The yoke turns a small camera about a vertical pan axis and carries its tilt axis. Datum: pan axis, x aft, z up, mm.

Above it sits a bearing of 10 bore, z 1 to 6, and a servo whose 15-tooth spline, 4 across, reaches from z 8.5 down to 4.5; an M2 screw enters from below. The housing leaves a radius of 23 under a roof at z 0. The roof has a curved slot 9.4 wide at radius 16.5, through which leads with small plugs, up to 6.5 across, must pass up to z 3.

The tilt axis runs along y at z −35.5 in two bearings, 7 × 3, between y ±16 and ±19. The tilt servo's lugs bear at y 3.5, with 2.2 screws at x −13.8 and 15.3, z −14.5. A spring's leg needs a peg at (−2, −22), on the inside of the −y arm.

Expect 0.2 N m at stall, and 3 N from the camera at 8 g. Build rate: 100 a year.

Arms, servo posts, a cable duct and a peg on one plate would be slow to mill from solid, so it is sintered in PA12. Only the fits are worked afterwards: the spigot is milled to 10.02 mm for the pan bearing, the spline socket starts as a plain 3.4 mm hole and has its teeth pressed in by a heated steel punch of the spline's shape (its floor at z 4.5, open only 2.2 for the screw, would stop a broach), and both tilt seats are reamed to 7.03 in one line so the axis runs true.

The plate is 43 mm across and 2.5 thick, 1.5 clear of the housing all round and 2 below its roof. Two arms, 11 wide and 3 thick, match the width of the tilt bearings. 3 N is nothing to them. At stall the tilt pinion, of 7.2 pitch radius, loads the +y arm with 0.2 N m / 7.2 mm / cos 20° = 30 N, 31 below the plate: 930 N mm on 3 × 11² / 6 = 60.5 mm³ is 15 MPa, about a third of what sintered PA12 bears. They are that wide for the bearing seats.

The duct is 8.6 mm outside, to run in the 9.4 slot, and 6.8 inside, which passes the plugs. A counterbore below sinks the M2 screw's head. Two posts take the tilt servo's screws in 1.75 mm pilot holes, and a 2 mm peg holds the spring's leg.

CAD program (CadQuery, mm):

```python
"""Camera yoke."""

import math
import cadquery as cq

ROOF_Z = 0
ROOF_T = 2
PAN_SPIGOT = 10.02
TILT_SEAT = 7.03
PAN_BEARING_Z = 1
PAN_SERVO_Z = 8.5
PAN_SCREW_Z = 2.5
CHIMNEY_R = 16.5
CHIMNEY_D = 8.6
PLATE_Z, PLATE_T, PLATE_R = -4.5, 2.5, 21.5
TILT_Z = -35.5
FORK_Y = 16
FORK_T = 3
FORK_WIDTH = 11
MODULE = 0.8
PINION_TEETH = 18
WHEEL_TEETH = 36
GEAR_Y = 12.5
PINION_X = -5
GEAR_CENTRES = MODULE * (PINION_TEETH + WHEEL_TEETH) / 2
PINION_Z = TILT_Z + math.sqrt(GEAR_CENTRES ** 2 - PINION_X ** 2)
SPLINE_D = 4
SPLINE_ROOT = 3.5
SPLINE_TEETH = 15
SPLINE_GRIP = 0.02
SPLINE_LENGTH = 4
SPLINE_Z = PAN_SERVO_Z - SPLINE_LENGTH
SPRING_WIRE = 0.5
SPRING_R = 4.25
SPRING_LEGS = (14, 9)
SPRING_START = 165
SPRING_PEG_D = 2
MICRO_LUGS = (-8.8, 20.3)
MICRO_LUG_Z = -6
TILT_SERVO_Y = 9.5
PILOT = 1.75
SIDES = (1, -1)                             # right and left

TILT_SCREWS = [PINION_X + x for x in MICRO_LUGS]
TILT_LUG_Y = TILT_SERVO_Y + MICRO_LUG_Z


def spline_points(grow=0.0):
    """The corners of a micro servo's spline; a gap lies along x."""
    tooth = ((SPLINE_ROOT / 2, 0), (SPLINE_D / 2, 0.35), (SPLINE_D / 2, 0.65))
    corners = [(r + grow, math.radians((k + share) * 360 / SPLINE_TEETH)) for k in range(SPLINE_TEETH) for r, share in tooth]
    return [(r * math.cos(a), r * math.sin(a)) for r, a in corners]


def about_tilt(r, angle, y):
    """A point at r from the tilt axis; the angle runs from aft through upward."""
    a = math.radians(angle)
    return cq.Vector(r * math.cos(a), y, r * math.sin(a))


SPRING_PEG = about_tilt(SPRING_R + SPRING_WIRE / 2 + SPRING_PEG_D / 2, SPRING_START, -FORK_Y) + about_tilt(SPRING_LEGS[0] - 1.5, SPRING_START - 90, 0)

yoke = (
    cq.Workplane("XZ")
    .polyline([(0, PLATE_Z), (PLATE_R, PLATE_Z), (PLATE_R, PLATE_Z + PLATE_T), (6.2, PLATE_Z + PLATE_T), (6.2, PAN_BEARING_Z), (PAN_SPIGOT / 2, PAN_BEARING_Z),
               (PAN_SPIGOT / 2, PAN_SERVO_Z - 1.5), (4.5, PAN_SERVO_Z - 1), (0, PAN_SERVO_Z - 1)])
    .close()
    .revolve(360, (0, 0), (0, 1))
)

for hand in SIDES:
    fork = (
        cq.Workplane("XZ", origin=(0, hand * FORK_Y, 0))
        .moveTo(-FORK_WIDTH / 2, PLATE_Z)
        .lineTo(-FORK_WIDTH / 2, TILT_Z)
        .threePointArc((0, TILT_Z - FORK_WIDTH / 2), (FORK_WIDTH / 2, TILT_Z))
        .lineTo(FORK_WIDTH / 2, PLATE_Z)
        .close()
        .moveTo(0, TILT_Z)
        .circle(TILT_SEAT / 2)
        .extrude(-hand * FORK_T)
    )
    yoke = yoke.union(fork)

for x in TILT_SCREWS:
    lug = cq.Workplane(origin=(x, TILT_LUG_Y, PINION_Z - 3)).box(5, 6.4, PLATE_Z - PINION_Z + 3, centered=(True, False, False))
    pilot = cq.Workplane("XZ", origin=(x, TILT_LUG_Y, PINION_Z)).circle(PILOT / 2).extrude(TILT_LUG_Y - GEAR_Y)
    yoke = yoke.union(lug).cut(pilot)

peg = cq.Workplane("XZ", origin=(SPRING_PEG.x, SPRING_PEG.y, SPRING_PEG.z + TILT_Z)).circle(SPRING_PEG_D / 2).extrude(-2)
yoke = yoke.union(peg)

# leads the cables out, and passes their JST GH plugs
chimney_top = cq.Workplane(origin=(CHIMNEY_R, 0, ROOF_Z + ROOF_T + 1))
yoke = (
    yoke.union(chimney_top.circle(CHIMNEY_D / 2).extrude(PLATE_Z - (ROOF_Z + ROOF_T + 1)))
    .cut(cq.Workplane(chimney_top.plane).circle(CHIMNEY_D / 2 - 0.9).extrude(-12))
)

spline = (
    cq.Workplane(origin=(0, 0, SPLINE_Z))
    .polyline(spline_points(-SPLINE_GRIP))
    .close()
    .extrude(SPLINE_LENGTH)
    .rotate((0, 0, 0), (0, 0, 1), 180)
)
yoke = (
    yoke.cut(spline)
    .copyWorkplane(cq.Workplane(cq.Plane((0, 0, PLATE_Z), (1, 0, 0), (0, 0, -1))))
    .cboreHole(2.2, 4.6, PAN_SCREW_Z - PLATE_Z, SPLINE_Z - PLATE_Z)
)

result = yoke
```
